- Function: rear wall of a box-shaped boom that carries a robot arm on a slide. The slide runs on the opposite wall.
- Datum: the face of the root flange. A closing cap, 376 mm high and 260 mm wide, stands 1,990 mm from it.
- Top and bottom plates meet this wall's inner face. The boom's outside is 376 mm high and 260 mm wide.
- Three diaphragms touch the inner face at 552, 1,052 and 1,552 mm.
- Cables leave through the top only.
- Load: 4.6 kN hangs 1,731 mm from the flange. The boom may sag 0.2 mm there at most. All four walls take the thickness chosen here.
- Yearly need: 60.
- The shop's plate comes in 4.76, 6.35, 9.53, 12.7, 19.05, 25.4 and 31.75 mm.

This wall is a plain rectangle, 1,990 × 376 mm, of 9.53 mm S235 plate.

The sag limit sets the thickness. With 9.53 mm walls the box has I = 239 × 10⁶ mm⁴, and sag is 4,600 × 1,731³ / (3 × 210,000 × 239 × 10⁶) = 0.16 mm. The next thinner plate, 6.35 mm, gives I = 164 × 10⁶ mm⁴ and 0.23 mm, which fails.

The wall takes the full 376 mm height, with the top and bottom plates butting against its inside. The long seams then lie at the outer corners, where a torch reaches them. Since no cable passes here, it has no openings.

Laser cutting leaves edges straight enough to weld. The plate isn't machined: the precise faces of the boom are the flange and the rail pads, which are milled after welding.

The part in CadQuery (millimetres):

```python
"""Boom back. x = 0 is the middle of the column that bears the boom: the root flange's face is at x = -248, and the wall runs from it toward -x.
y points up from the boom's mid-height; z = 0 is the wall's outer face, z = 9.53 its inner one."""

import cadquery as cq

P10 = 9.53

JOINT_T = 29  # thickness of the root flange, and of the plate on the column that it is bolted to
COLUMN_W = 380
BOOM_H = 376
BOOM_L = 1990
BOOM_ROOT = -COLUMN_W / 2 - 2 * JOINT_T

result = (
    cq.Workplane("XY")
    .center(BOOM_ROOT - BOOM_L / 2, 0)
    .rect(BOOM_L, BOOM_H)
    .extrude(P10)
)
```
